- Carries a servo motor's rotor and drives the machine: 7.05 N m peak, 4500 rpm.
- z = 0 at the mounting face, z rearwards; the tip is at z = −35.
- Coupling: 19 h6; key 6 × 6 × 22, 3.5 deep, starting 2 mm from the tip; M5 thread in the end.
- Front bearing 20 × 42 × 12, z = 4.5 to 16.5, pressed on from the front.
- Laminated core, z = 24 to 66: bore 21 with a tab 4.9 wide and 0.9 high, pressed on from the rear.
- Rear bearing 12 × 32 × 10, z = 74 to 84, inner ring 18.4 outside; fixed both ways.
- Encoder hub: bore 8 H7, stops at z = 90.5; M3 set screw at z = 93.2. Parts of a circuit board begin at z = 98.8.
- Key, tab and set screw share one angle.
- Loads: 392 N radial at z = −17.5, 147 N inwards, plus 75 N of bearing preload.
- 20,000 a year.

Strength is not the issue. The radial load bends the shaft with 392 × 28 = 11,000 N mm at the front bearing, 14 MPa in 20 mm diameter. What counts is that every seat runs true. The shaft is turned from C45 bar from both ends, and its journals are then ground in one holding, between centres. A plain stub would give the grinder's centre no seat, and the sharp mouth of an M5 hole only an edge. So the stub's end has a 60° centre, drilled 2 mm and 4.25 mm across at the face, and the M5 hole a 60° countersink 7 mm across, which leaves 8 mm of its thread.

A 24 mm collar stops the front bearing on one side and the core on the other. The core's seat is 21.04 mm, 0.04 tight. Behind it the shaft steps down to 17 mm, which lets the core pass and gives the rear bearing a shoulder that stays within its inner ring. A groove 11.5 mm across takes a circlip behind that ring.

The bearing journals are 0.005 mm over size, near the middle of k5. The encoder's stub is 7.98 mm, with a flat 0.5 mm deep, so that the set screw's burr does not jam the hub.

Both keyways and the flat face the same way, so the blank need not be indexed.

The part in OpenSCAD (millimetres):

```openscad
// Shaft.

$fn = 96;
eps = 0.01;

LEAD_IN = 0.4;
M5 = 5;
TAP_DRILL = 4.2;
DRILL_POINT = 140;
PILOT_H = 3;
FRONT_BEARING = [20, 42, 12, 27];  // 6004, sliding
FRONT_BEARING_Z = 4.5;
REAR_BEARING = [12, 32, 10, 18.4];  // 6201, fixed
REAR_BEARING_Z = 74;
RETAINER_Z = REAR_BEARING_Z + REAR_BEARING[2];
LAYERS = 84;
SHEET = 0.5;
CORE_Z = 24;
CORE_L = LAYERS * SHEET;
CORE_END_Z = CORE_Z + CORE_L;
SHAFT_D = 19;
SHAFT_OUT = 35;
LAND_D = 19.8;
KEY_W = 6;
KEY_L = 22;
KEYWAY_DEPTH = 3.5;
KEY_FROM_TIP = 2;
TIP_THREAD = 10;
TIP_DRILLED = 13;
COLLAR_D = 24;
CORE_SEAT_D = 21;
NECK_D = 17;
STUB_D = 8;
STUB_PLAY = 0.02;
SHAFT_END_Z = 97.5;
FLAT_DEPTH = 0.5;
FLAT_W = 5;
// centre in the stub's end
CENTRE_ANGLE = 60;
CENTRE_D = 2;
CENTRE_MOUTH_D = 4.25;
CENTRE_DRILLED = 4.2;
TIP_SINK_D = 7;  // the countersink of the tip's tapped hole is the other centre
CORE_KEY_W = 5;
CORE_KEY_DEPTH = 1;
// interference: knurled core seat, middle of k5 for the bearings, keyway P9
CORE_FIT = 0.04;
JOURNAL_FIT = 0.005;
KEY_FIT = 0.02;
CLIP_GROOVE_D = 11.5;
CLIP_GROOVE_W = 1.1;
HUB_Z = 90.5;
SET_SCREW_Z = 93.2;

KEY_Z = -SHAFT_OUT + KEY_FROM_TIP + KEY_L / 2;

// Diameter of each step, and the z at which it ends, from the tip to the encoder.
shaft_steps = [
    [0, -SHAFT_OUT],
    [SHAFT_D, -PILOT_H],
    [LAND_D, FRONT_BEARING_Z - 1],
    [FRONT_BEARING[0] + JOURNAL_FIT, FRONT_BEARING_Z + FRONT_BEARING[2]],
    [COLLAR_D, CORE_Z],
    [CORE_SEAT_D + CORE_FIT, CORE_END_Z + 1],
    [NECK_D, REAR_BEARING_Z],
    [REAR_BEARING[0] + JOURNAL_FIT, HUB_Z],
    [STUB_D - STUB_PLAY, SHAFT_END_Z],
    [0, SHAFT_END_Z]
];

// (radius, z) along the shaft, with a lead-in at the outer end of every step.
step_points = [
    for (i = [1 : len(shaft_steps) - 2])
        let (
            start = shaft_steps[i - 1][1],
            d = shaft_steps[i][0],
            end = shaft_steps[i][1],
            rise = min(LEAD_IN, (d - shaft_steps[i - 1][0]) / 2),
            fall = min(LEAD_IN, (d - shaft_steps[i + 1][0]) / 2)
        )
        each concat(
            rise > 0 ? [[d / 2 - rise, start], [d / 2, start + LEAD_IN]] : [[d / 2, start]],
            fall > 0 ? [[d / 2, end - LEAD_IN], [d / 2 - fall, end]] : [[d / 2, end]]
        )
];
shaft_profile = [
    for (i = [0 : len(step_points) - 1])
        if (i == len(step_points) - 1 || norm(step_points[i + 1] - step_points[i]) > 1e-6)
            step_points[i]
];

// A blind tapped hole from z = 0 downward, with the drill's point.
module tapped_hole(d, thread, drilled) {
    core = TAP_DRILL / 2;
    rotate_extrude()
        polygon([
            [0, eps], [d / 2, eps], [d / 2, -thread], [core, -thread],
            [core, -drilled], [0, -drilled - core / tan(DRILL_POINT / 2)]
        ]);
}

// A slot with round ends, its centres spaced along z, cut from x = 0 outward.
module keyway(spacing, width, depth) {
    rotate([90, 0, 90])
        linear_extrude(depth)
            hull()
                for (side = [-1, 1])
                    translate([0, side * spacing / 2])
                        circle(d = width);
}

// centres in both ends, between which the journals are ground
pilot = CENTRE_D / 2;
mouth = CENTRE_MOUTH_D / 2;
sink = TIP_SINK_D / 2;
slope = tan(CENTRE_ANGLE / 2);

module tip_centre() {
    translate([0, 0, -SHAFT_OUT])
        rotate_extrude()
            polygon([[0, -eps], [sink + eps * slope, -eps], [0, sink / slope]]);
}

module stub_centre() {
    translate([0, 0, SHAFT_END_Z])
        rotate_extrude()
            polygon([
                [0, -CENTRE_DRILLED - pilot / tan(DRILL_POINT / 2)],
                [pilot, -CENTRE_DRILLED],
                [pilot, -(mouth - pilot) / slope],
                [mouth + eps * slope, eps],
                [0, eps]
            ]);
}

difference() {
    rotate_extrude()
        polygon(concat([[0, -SHAFT_OUT]], shaft_profile, [[0, SHAFT_END_Z]]));

    // groove for the DIN 471 circlip
    translate([0, 0, RETAINER_Z])
        difference() {
            cylinder(d = COLLAR_D, h = CLIP_GROOVE_W);
            translate([0, 0, -eps])
                cylinder(d = CLIP_GROOVE_D, h = CLIP_GROOVE_W + 2 * eps);
        }

    // keyway to DIN 6885
    translate([SHAFT_D / 2 - KEYWAY_DEPTH, 0, KEY_Z])
        keyway(KEY_L - (KEY_W - KEY_FIT), KEY_W - KEY_FIT, KEYWAY_DEPTH + eps);

    // way for the core's tab, open to the rear
    translate([CORE_SEAT_D / 2 - CORE_KEY_DEPTH, 0, (CORE_Z + REAR_BEARING_Z) / 2])
        keyway(REAR_BEARING_Z - CORE_Z, CORE_KEY_W, COLLAR_D);

    // flat for the encoder hub's set screw
    translate([STUB_D / 2 - FLAT_DEPTH, -STUB_D / 2, SET_SCREW_Z - FLAT_W / 2])
        cube([STUB_D, STUB_D, FLAT_W]);

    translate([0, 0, -SHAFT_OUT])
        rotate([180, 0, 0])
            tapped_hole(M5, TIP_THREAD, TIP_DRILLED);

    tip_centre();
    stub_centre();
}
```
